Both feet of a leg press user push on this face, with up to 2,600 N in all. It is welded to a tube rim and to four upright ribs behind it.

Datum is the plane of the ribs' front edges, at the middle of the width. The ribs stand at 62 to 67 mm and 187 to 191 mm on each side. Measured up from the centreline of the rim's bottom, the front edges of the inner ribs run from 80 to 302 mm and those of the outer ribs from 30 to 398. The rim is a closed loop of 25.4 mm tube with its centreline 8 mm behind the datum plane. The loop is 640 mm wide and 442 high on the centreline, with corner radii of 90 mm below and 115 above, and a slightly arched top.

A 2 mm rubber tread will be glued on the front and held round its edge by M5 screws with nuts behind. The tread should finish about level with the rim. Shoes and sweat; 1,500 a year.

Where all four ribs stand, they leave spans of 120 to 124 mm between them, so a thin plate will do: 3 mm S355. The stress there under the full push is estimated at 125 MPa and will be tested.

Above the inner ribs the plate spans 374 mm between the outer ones, and up to 130 mm from the inner ribs' tops to the rim. A foot placed there puts 1,300 N on the middle 100 mm of a strip some 100 mm wide and 160 long, which makes about 240 MPa if the strip's ends are free to turn. S355 yields at 355 MPa, so 3 mm still holds, but the test must push there too.

The outline follows the rim's centreline 10 mm inside it. There the tube's surface is within 0.2 mm of the plate's back, so the edge rests on the tube and can be welded along it. With the tread on, the front stands at 5 mm and the rim at 4.7, so the foot meets no step.

Sixteen 5.5 mm holes near the edge take the tread's screws. They keep clear of the ribs, so every nut can be reached.

The plate is laser-cut flat, powder coated with the foot plate, then sprayed grey.

The model, in CadQuery:

```python
"""Panel."""

from math import cos, radians, sin
import cadquery as cq

RIM_W = 640
RIM_BOTTOM = -172
RIM_SIDE = 215
RIM_LOW_R, RIM_TOP_R, RIM_CROWN = 90, 115, 10
RIM_CLAMP = 50
SCREW_HOLE = 5.5
PANEL_T = 3
SCREWS = [(0, 237), (0, -124), *[(s * x, y) for x, y in [(140, 230), (266, 193), (290, 88), (290, -19), (278, -124), (206, -124), (103, -124)] for s in (1, -1)]]


def panel_face(inset):
    side = RIM_W / 2
    flat = side - RIM_LOW_R
    low = RIM_BOTTOM + RIM_LOW_R
    high = low + RIM_SIDE
    crown = radians(RIM_CROWN)
    # ends of the straight clamp length between the top corner and the crown
    corner_x = side - RIM_TOP_R * (1 - sin(crown))
    corner_y = high + RIM_TOP_R * cos(crown)
    clamp_x = corner_x - RIM_CLAMP * cos(crown)
    clamp_y = corner_y + RIM_CLAMP * sin(crown)
    return (
        cq.Workplane("XY")
        .moveTo(-flat, RIM_BOTTOM)
        .lineTo(flat, RIM_BOTTOM)
        .tangentArcPoint((side, low), relative=False)
        .lineTo(side, high)
        .tangentArcPoint((corner_x, corner_y), relative=False)
        .lineTo(clamp_x, clamp_y)
        .tangentArcPoint((-clamp_x, clamp_y), relative=False)
        .lineTo(-corner_x, corner_y)
        .tangentArcPoint((-side, high), relative=False)
        .lineTo(-side, low)
        .tangentArcPoint((-flat, RIM_BOTTOM), relative=False)
        .close()
        .offset2D(-inset)
    )


panel = (
    panel_face(10)
    .extrude(PANEL_T)
    .faces(">Z")
    .workplane(origin=(0, 0, 0))
    .pushPoints(SCREWS)
    .hole(SCREW_HOLE)
)

result = panel
```
